A 940 kg traction battery, 1,223 mm long, lies across a reach truck and is rolled in and out from the side; this part carries it. Taking x from the truck's middle and y forward from the bulkhead's front face, it rests on two legs whose inner edges are at x = ±450, reaches forward to a front wall that ends at y = 434, and has side covers at x = ±632. Three roller bars lie across it at y = 67, 222 and 377, each held by M6 screws at x = -540, 0 and 540. Two steel guides for the battery, 20 mm wide, 60 high and 1,226 long, are welded along the plate at y = 31.5 and 412.5, and five hoses come down the bulkhead between x = 142 and 300, out to y = 19; the yearly need is 200, used indoors.

The battery's 9.2 kN, spread over its length, bends the floor between the legs: 7.5 N/mm x 900² / 8 = 0.76 kN m. A plate 434 mm wide and 15 mm thick, less three screw holes, then sees 49 MPa.

Strength alone would allow less, and so would stiffness. By itself a 15 mm plate would sag about 2.6 mm and a 10 mm one 8.6, which makes a heavy battery hard to roll. But the two guides add 2 x 20 x 60³ / 12 = 720,000 mm⁴ to the plate's 122,000, and keep the sag under 1 mm with either. So 15 mm is more than the load needs: 10 mm would do, and save 21 kg.

S355 plate is cut to 1,240 x 434 mm, which leaves 12 mm to each side cover. A window of 180 x 30 mm at the bulkhead edge lets the hoses past, at least 10 mm clear of the plate. The rear guide, though, stands over the window's front 8.5 mm and only 2.5 mm from the thickest hoses, so these need an abrasion sleeve there, no more than 2 mm thick.

The nine bar screws go into M6 threads in the plate, so the bars can be changed from above.

CAD program (OpenSCAD, mm):

```openscad
// Battery floor.
//
// The bulkhead's front face lies at y = 512 here; z counts from the ground, and the plate's underside is at 297.

$fn = 96;
eps = 0.01;

SKIN = 8;
BODY_FRONT = 946;
BULKHEAD_Y = 500;
BULKHEAD_T = 12;
BAY_Y = BULKHEAD_Y + BULKHEAD_T;
DOOR_SCREW_X = 608;
LEG_TOP = 305;
LEG_UNDER = LEG_TOP - SKIN;
BATTERY_Y = 734;
BATTERY_FLOOR_T = 15;
BED_Y = [BATTERY_Y - 155, BATTERY_Y, BATTERY_Y + 155];
BED_SCREWS = [for (y = BED_Y, x = [-540, 0, 540]) [x, y]];
VALVES = [222, 615];
BAY_WAY = [180, 30];

module span(u0, u1, v0, v1) {
    translate([u0, v0]) square([u1 - u0, v1 - v0]);
}

module holes(points, d) {
    for (p = points) translate(p) circle(d = d);
}

module floor_plate() {
    translate([0, 0, LEG_UNDER])
        linear_extrude(BATTERY_FLOOR_T)
            difference() {
                span(-DOOR_SCREW_X - 12, DOOR_SCREW_X + 12, BAY_Y, BODY_FRONT);
                span(VALVES[0] - BAY_WAY[0] / 2, VALVES[0] + BAY_WAY[0] / 2, BAY_Y - eps, BAY_Y + BAY_WAY[1]);
                holes(BED_SCREWS, 6);
            }
}

floor_plate();
```
